Between a regulator's piston and its spring we need a piece that passes the force on. Measure from the piston's end face, Z 0, which is flat over 8.06 mm.

The spring sits above: 11.6 mm outside, 2.1 mm wire, ground end. It normally presses with up to 330 N, and with 420 N if it is ever closed solid. Both move together in a 12 mm chamber whose floor is 0.4 mm below Z 0. The piece has to drop in through a thread with an 11.8 mm core, and may take up to 2.5 mm of height.

The chamber is vented and usually dry, but damp air and an occasional leak reach it, at up to 80 °C. The yearly need is 20,000, at the lowest cost you can manage.

The wire's centre line runs at 4.75 mm radius, but the piston's flat ends at 4.03 mm. The piece therefore has to carry the spring 0.72 mm beyond its support. A plain disc does that, with no right way up.

It is 11.6 mm across: full cover for the spring, 0.2 mm clear of the chamber all round, and small enough to pass the thread. The chamber wall keeps it roughly central, so it needs no spigot.

I take 2 mm strip. Spread round the piston's edge, 420 N is 16.6 N/mm; times 0.72 mm that bends the disc with 12 N mm per mm, or 18 MPa. Mild steel DC01 is ample, and the disc stays flat under the spring.

One blanking stroke makes it, tumbling takes off the burr, and chrome plating protects it from the damp.

The part in CadQuery (millimetres):

```python
"""Spring retainer."""

import cadquery as cq

RETAINER_D, RETAINER_T = 11.6, 2

retainer = cq.Workplane("XY").circle(RETAINER_D / 2).extrude(RETAINER_T)

result = retainer
```
